Staff take the rotor out of a laboratory centrifuge for cleaning, with bare or gloved hands and no tools. Design the nut that holds it down.

The spindle is stainless steel, M10 × 1.5, and ends 13 mm above the rotor's hub. A disc spring lies on the hub, 20 mm outside and 10.2 mm in the bore, 0.95 mm high when tightened. The nut presses on it; 1.4 N m is enough.

With tubes in place, their caps come within 33 mm of the axis, 19 mm above the hub. It turns at 4,750 rpm, so it must be balanced by its shape. It is washed, and autoclaved at 121 °C. We need 1,000 a year.

Hand torque decides the size. With a 42 mm grip, 1.4 N m takes 1.4 / 0.042 = 33 N from each side of the hand, which is easy, and the caps are still 12 mm away. Six flutes, 3 mm deep, stop wet gloves from slipping, and their even spacing keeps the nut in balance.

I turn it from C360 brass, which cuts freely and doesn't seize on a stainless thread as stainless would. Nickel plating protects it in washing.

Under the grip is a neck 22 mm across and 9 mm high. Its face covers the whole 20 mm spring, and its height lifts the grip about 10 mm off the hub, which makes room for fingertips.

The spindle enters 12 mm. The thread is 15 mm deep in a 17.5 mm hole, so the nut always lands on the spring and never on the spindle's end. The top is closed, which keeps spills off the thread.

The model, in CadQuery:

```python
"""Rotor nut. z = 0 is its lower face, which presses on the spring, 0.95 mm above the hub."""

import cadquery as cq

THREAD_D = 10
NUT_D, NUT_H, NUT_NECK, NUT_NECK_H, NUT_TAP, NUT_DRILL = 42, 22, 22, 9, 15, 17.5
FLUTES = 6
FLUTE_D = 12
FLUTE_R = 24

# tightened by hand against a disc spring
nut = (
    cq.Workplane("XZ")
    .moveTo(0, 0)
    .lineTo(NUT_NECK / 2 - 0.5, 0)
    .lineTo(NUT_NECK / 2, 0.5)
    .lineTo(NUT_NECK / 2, NUT_NECK_H - 1)
    .tangentArcPoint((NUT_NECK / 2 + 1, NUT_NECK_H), relative=False)
    .lineTo(NUT_D / 2 - 1, NUT_NECK_H)
    .lineTo(NUT_D / 2, NUT_NECK_H + 1)
    .lineTo(NUT_D / 2, NUT_H - 1)
    .lineTo(NUT_D / 2 - 1, NUT_H)
    .lineTo(0, NUT_H)
    .close()
    .revolve(360, (0, 0, 0), (0, 1, 0))
)

flutes = (
    cq.Workplane("XY")
    .polarArray(FLUTE_R, 0, 360, FLUTES)
    .circle(FLUTE_D / 2)
    .extrude(NUT_H)
)
thread = cq.Workplane("XY").circle(THREAD_D / 2).extrude(NUT_TAP)
drill = cq.Workplane("XY").circle(8.5 / 2).extrude(NUT_DRILL)

result = nut.cut(flutes).cut(thread).cut(drill)
```
